A scissor tong closes under its load, and this stop between its two levers keeps the jaws from crushing the box. Coordinates are from the crossing pin, in mm, across and up, with the jaws closed. The stop sits on the rear lever, which has two 8 mm reamed holes at (-69, 62) and (-32, 53). The front lever, 8 mm thick, lies 2 mm in front of the rear one; its straight edge rises at 44° from near (-13, 22) for 60 mm. With 138 kg hanging, the levers press together with 330 N m. When the tong opens, a link in the front lever's plane comes down towards the rear lever and must be stopped with its lower edge, by then nearly level, at about (-65, 76) in that lever's frame. The tong works indoors and gets knocked; 100 are needed a year.

The force depends on how far from the pin the levers meet. The stop's slanted end lies along the front lever's edge from 19 to 53 mm out, about 36 mm on average, so 330 / 0.036 = 9.2 kN.

That end overhangs both holes, so the inner one takes more than the whole force, about 11 kN by estimate. Plain clearance holes would let the plate shift and the jaws creep in, so both are reamed to 8 mm for fitted shoulders. Shear there is 11,000 / 50.3 = 219 MPa, which calls for high-strength screws; bearing in the plate is 11,000 / (8 × 8) = 172 MPa.

The plate is therefore 8 mm S355, laser-cut and zinc plated. It overlaps the front lever by 6 mm of its thickness. The upper outer corner, rounded to 12 mm, meets the link and limits the opening.

The model, in FreeCAD:

```python
"""Stop plate. Its slanted end takes the front lever, so that the jaws can't crush the box; its top takes the link when the tong is open."""

import math
import FreeCAD as App
import Part
from FreeCAD import Vector


def toward(start, length, angle):
    return start[0] + length * math.cos(math.radians(angle)), start[1] + length * math.sin(math.radians(angle))


PLATE = 8
LEVER_WAIST, LEVER_RAMP = (-13, 22), 44
STOP_SCREWS, STOP_PIN = [(-69, 62), (-32, 53)], 8  # ISO 7379 shoulder screws, fitted: their shoulders take the shear
STOP_SINK = 9
STOP_PLATE = [(-81, 45, 6), (*toward(LEVER_WAIST, 13, LEVER_RAMP), 1), (*toward(LEVER_WAIST, 47, LEVER_RAMP), 1), (17, 65, 5), (-73, 77, 12)]

# A closed outline; the third number rounds that corner.
corners = [Vector(x, y, 0) for x, y, radius in STOP_PLATE]
plate = Part.Face(Part.makePolygon(corners + corners[:1])).extrude(Vector(0, 0, PLATE))
for x, y, radius in STOP_PLATE:
    middle = Vector(x, y, PLATE / 2)
    plate = plate.makeFillet(radius, [e for e in plate.Edges if e.CenterOfMass.distanceToPoint(middle) < 0.001])

# Reamed holes, countersunk at the bottom
r, lead = STOP_PIN / 2, STOP_SINK / 2 - STOP_PIN / 2
for x, y in STOP_SCREWS:
    sink = Part.makeCone(r + lead, r, lead, Vector(x, y, 0))
    bore = Part.makeCylinder(r, PLATE - lead, Vector(x, y, lead))
    plate = plate.cut(sink.fuse(bore))

result = plate
Part.show(result)
```
